Four operating controls sit on the sloping plastic lid of a hired-out vehicle. The lid is 3 mm thick and has plain round 22.5 mm holes, so it neither stops the controls from turning nor stands hard use by itself.

The datum is the reset button's axis; x runs across the lid and y up the slope.
1. Emergency stop at (50, 39), key switch at (-55, 43), reset at (0, 0), mode button at (71, -22).
2. All are 22 mm units to IEC 60947-5-1, each with an anti-turn lug on its upper side and a nut that clamps from below.
3. The stop button gets punched, and the key gets forced.
4. Free area on the lid: x from -118 to 105, y from -85 to 115.
5. Rain and bare hands; it should match a silver lid.
6. 300 a year.

One metal plate on top of the lid serves all four controls. Each hole is the standard 22.3 mm cut-out with a 3.2 mm notch reaching 13 mm from its centre, on the upper side. The unit's lug sits in the notch. A forced key then turns against the whole plate, which three other controls hold in place.

The plate measures 210 x 146 mm with 8 mm corners, and spreads a punch on the stop button over much of the lid. The controls' own nuts clamp plate and lid together, so it needs no screws of its own. They wouldn't keep rain out by themselves, though: the controls seal on top of the plate, and water that creeps under its edge could run through the lid's 22.5 mm holes, which leave 0.25 mm round a 22 mm neck. So before the plate is laid down, each lid hole gets a closed 2 mm bead of neutral-cure silicone on a 40 mm circle. The bead has 6 mm to spread before it reaches the notch, and the nuts are tightened while it is soft.

Aluminium 5052 of 1.52 mm doesn't rust at the cut-outs, where coating wears first, and it is stiff enough with the lid behind it. Round holes with notches are easy for a laser. Tumbling takes the burrs off edges that people touch, and silver powder coat matches the lid. Behind the emergency stop silver would be wrong: ISO 13850 asks for a yellow background to the red button. So a weatherproof yellow sticker, a ring 60 mm across with a 32 mm hole, goes on the plate round the button's 30 mm collar, and the button still seals on the plate itself.

The part in OpenSCAD (millimetres):

```openscad
// Switch plate, lying on the lid at z = 0, with a bead of silicone round each lid hole (not drawn). The reset button's axis, the brief's datum, is at (262, 90).

$fn = 96;

THIN = 1.52;
BUTTON_HOLE = 22.3;
NOTCH_W = 3.2;
NOTCH_TO = 13;
DASH_X = 257;
DASH_W = 210;
DASH_RUN = 90;
DASH_H = 146;
DASH_R = 8;
STOP = [312, 129];  // a yellow ring, 60 across, is stuck on round the button
KEY = [207, 133];
RESET = [262, 90];
MODE = [333, 68];

places = [STOP, KEY, RESET, MODE];

module oblong(w, h, radius) {
    offset(r = radius)
        offset(delta = -radius)
            square([w, h], center = true);
}

module button_hole() {
    circle(d = BUTTON_HOLE);
    translate([-NOTCH_W / 2, 0])
        square([NOTCH_W, NOTCH_TO]);
}

linear_extrude(height = THIN)
    difference() {
        translate([DASH_X, DASH_RUN])
            oblong(DASH_W, DASH_H, DASH_R);
        for (place = places)
            translate(place)
                button_hole();
    }
```
